- Lid, front and rear panel of a small 24 V motor control box; 100 a year.
- Datum: middle of the tray's width, 77 mm behind its front edge, z = 0 at its underside, y to the rear.
- Tray: U-shaped, 95 mm wide inside, sides 40 mm high and 163 mm long, floor 1.5 mm. M3 screws come up through its floor at x = ±35.2, y = ±66.
- Top controls: toggle with M6 thread at (−22, −42), push button M10 at (22, −42), snap-in rocker 19 × 13 mm at (0, 16), reaching 17 mm below the panel.
- Rear sockets at z = 16: two M12 at x = 4 and 31, one M8 at x = −26.
- Circuit board parts stand up to 17 mm above the datum.
- Must lift off for service with its wires attached. Finger loads only.

All the controls and sockets sit on one piece, so the cover comes off with its wiring whole. It is laser cut from 1.5 mm 5052, which bends without cracking, and folded into front, top and rear, with a 17 mm flange turned in under each wall. The openings are cut in the flat at no extra set-up.

The top lies at 37 mm. The rocker then ends at 20 mm, 3 mm above the tallest board part, and the tray's sides stand 3 mm proud. The width is 94.4 mm, leaving 0.3 mm on each side.

Sheet this thin holds only three turns of an M3 thread, so the flanges have 4.2 mm holes for clinch nuts. The cover's lower corners are notched 4 mm high, up to z = 5.5 mm, to clear the tray's bend radius. Round panel holes are 0.2 mm over their threads, and the rocker's cutout is 19.2 × 12.9 mm. Tumbling removes the burrs, and the aluminium stays bare.

The model, in build123d:

```python
"""Motor cover."""

from math import radians, tan
from build123d import *

SHEET = 1.5
BEND_R = 1.5
COVER_H = 37
COVER_GAP = 0.3
COVER_FLANGE = 17
COVER_SCREW_IN = 10
COVER_SCREW_SIDE = 12
COVER_NOTCH_H = 5.5  # the flanges clear the tray's bends
CLINCH_HOLE = 4.2
SOCKET_Z, SOCKET_THREAD, BUTTON_THREAD, JACK_THREAD, HOLE_PLAY = 16, 12, 10, 8, 0.2
MOTOR_BOX_W = 98
MOTOR_BOX_D = 152
ROCKER_AT, ROCKER_CUTOUT = (0, 16), (19.2, 12.9)  # snap-in rocker 19 x 13
TOGGLE_AT, TOGGLE_THREAD, JOG_AT = (-22, -42), 6, (22, -42)
MOTOR_SOCKET_X, MOTOR_JACK_X = (31, 4), -26
UP = (0, 0, 1)
DOWN = (0, 0, -1)
FRONT = (0, -1, 0)


def turned(points, at=(0, 0, 0), along=UP, mode=Mode.ADD):
    """Revolves an outline of (diameter, height) about the line from at."""
    frame = Plane(origin=at, z_dir=along)
    with BuildSketch(Plane(origin=at, x_dir=frame.x_dir, z_dir=-frame.y_dir)) as section:
        Polygon(*[(d / 2, h) for d, h in points], align=None)
    revolve(section.sketch, Axis(at, along), mode=mode)


def point(d):
    """Length of a 118 degree drill's point."""
    return d / 2 / tan(radians(59))


def hole(at, along, d, depth, lead_in=0, blind=False):
    mouth = [(d + 2 * lead_in, 0), (d, lead_in)] if lead_in else [(d, 0)]
    turned([(0, 0), *mouth, (d, depth), (0, depth + blind * point(d))], at, along, Mode.SUBTRACT)


def slab(x, y, z, mode=Mode.ADD):
    """A box between the given ends."""
    with Locations((sum(x) / 2, sum(y) / 2, sum(z) / 2)):
        Box(abs(x[1] - x[0]), abs(y[1] - y[0]), abs(z[1] - z[0]), mode=mode)


def cover_width(width):
    return width - 2 * (SHEET + COVER_GAP)


def cover_screws(width, depth):
    return [(s * (cover_width(width) / 2 - COVER_SCREW_SIDE), t * (depth / 2 - COVER_SCREW_IN)) for s in (-1, 1) for t in (-1, 1)]


def cover_body(width, depth):
    """Front, top and rear, with a flange folded in under each wall."""
    with BuildSketch(Plane.YZ) as section:
        with Locations((0, (COVER_H + SHEET) / 2)):
            RectangleRounded(depth, COVER_H - SHEET, BEND_R + SHEET)
            RectangleRounded(depth - 2 * SHEET, COVER_H - 3 * SHEET, BEND_R, mode=Mode.SUBTRACT)
        Rectangle(depth - 2 * COVER_FLANGE, COVER_H, mode=Mode.SUBTRACT)
    extrude(section.sketch, cover_width(width) / 2, both=True)
    for side in (-1, 1):
        slab((side * (cover_width(width) / 2 - BEND_R), side * width), (-depth, depth), (0, COVER_NOTCH_H), Mode.SUBTRACT)
    for x, y in cover_screws(width, depth):
        hole((x, y, SHEET), UP, CLINCH_HOLE, SHEET)


def top_cutout(at, size):
    slab((at[0] - size[0] / 2, at[0] + size[0] / 2), (at[1] - size[1] / 2, at[1] + size[1] / 2), (COVER_H - SHEET, COVER_H), Mode.SUBTRACT)


MOTOR_TOP_HOLES = [(TOGGLE_AT, TOGGLE_THREAD + HOLE_PLAY), (JOG_AT, BUTTON_THREAD + HOLE_PLAY)]
MOTOR_REAR_HOLES = [(MOTOR_JACK_X, JACK_THREAD + HOLE_PLAY), *[(x, SOCKET_THREAD + HOLE_PLAY) for x in MOTOR_SOCKET_X]]


def panel_holes(depth, top, rear):
    for (x, y), d in top:
        hole((x, y, COVER_H), DOWN, d, SHEET)
    for x, d in rear:
        hole((x, depth / 2, SOCKET_Z), FRONT, d, SHEET)


with BuildPart() as cover:
    cover_body(MOTOR_BOX_W, MOTOR_BOX_D)
    panel_holes(MOTOR_BOX_D, MOTOR_TOP_HOLES, MOTOR_REAR_HOLES)
    top_cutout(ROCKER_AT, ROCKER_CUTOUT)

result = cover.part
```
